A warehouse cart has a sprung bumper hoop. This piece closes the left front corner of its chassis and carries one of the hoop's posts. Datum: its lower outer front corner; x rearward, y inward, z up.

- At x = 142 it meets the edge of a 6 mm steel side plate, outer faces flush. From y = 6 inward, the chassis's front wall stands across at the same x.
- A 6 mm lid lies on it at z = 188.
- Two post lugs are welded to its front face at y = 16.5 to 50.5, z = 0 to 8 and 163 to 171. They may push with 350 N, and the upper one may also twist with 50 N m about an upright axis.
- A switch with a 12 mm threaded neck, 17 mm long, and two 3 mm nuts sits in the front at y = 64.5, z = 177.
- A lever's heel rests on the front face at y = 80.5 to 88.5, z = 172 to 182.
- The switch's rear end and inner nut, behind the front, must stay within reach with the chassis's wall in place.
- Dry indoor use; 200 a year.

Everything that works here sits on the front face, and the side only has to reach the chassis. So two walls are enough: an L of 6 mm S235, laser-cut and bent once, 142 mm long and 188 mm high. It stays open below and on its inward side, with 136 mm between the front and the chassis wall behind it, which leaves the switch and its inner nut within reach.

The thickness matches the side plate, so the butt weld joins equal edges. With an inside radius of 8 mm the bend ends 14 mm from the corner, and the lugs, which start at 16.5 mm, stand on flat metal. The front is 90 mm wide, 1.5 mm more than the heel needs. Wall and nuts take 12 mm of the switch's 17 mm neck, which leaves some adjustment.

The 12.5 mm switch hole comes within 5 mm of the top edge, where the lid is welded on. It is drilled after welding, so that the heat can't pull it out of round.

CAD program (CadQuery, mm):

```python
"""Left box."""

import cadquery as cq

BEND_R = {1.5: 2, 2: 2, 3: 3, 4: 5, 6: 8, 8: 10}  # inside radius by thickness
HALF_WIDTH = 340
TUB_Z = 30
TUB_T = 6
SIDE_BOX_L = 142
SIDE_BOX_W = 90
SIDE_BOX_TOP = {-1: 224, 1: 178}  # left and right, from the floor to the top of the lid
BAND_R = 325
BAND_T = 1.5
BUMPER_POST_D = 20
BUMPER_POST_TOP = {-1: 212, 1: 166}
BUMPER_Y = BAND_R - BAND_T - BUMPER_POST_D / 2
LEVER_T = 10
LEVER_ARM = 38
LEVER_Z = {side: top - LEVER_T for side, top in BUMPER_POST_TOP.items()}
BUMPER_SWITCH_AT = {side: (side * (BUMPER_Y - LEVER_ARM), z + LEVER_T / 2) for side, z in LEVER_Z.items()}

side = -1

y, z = BUMPER_SWITCH_AT[side]
height = SIDE_BOX_TOP[side] - TUB_T - TUB_Z

part = (
    cq.Workplane("XY")
    .polyline([
        (0, SIDE_BOX_W),
        (0, 0),
        (SIDE_BOX_L, 0),
        (SIDE_BOX_L, TUB_T),
        (TUB_T, TUB_T),
        (TUB_T, SIDE_BOX_W),
    ])
    .close()
    .extrude(height)
    .edges("|Z and <X and <Y")
    .fillet(BEND_R[TUB_T] + TUB_T)
    .edges(cq.selectors.NearestToPointSelector((TUB_T, TUB_T, height / 2)))
    .fillet(BEND_R[TUB_T])
)

switch_hole = (
    cq.Workplane("YZ")
    .center(y - side * HALF_WIDTH, z - TUB_Z)
    .circle(12.5 / 2)
    .extrude(TUB_T)
)

result = part.cut(switch_hole)
```
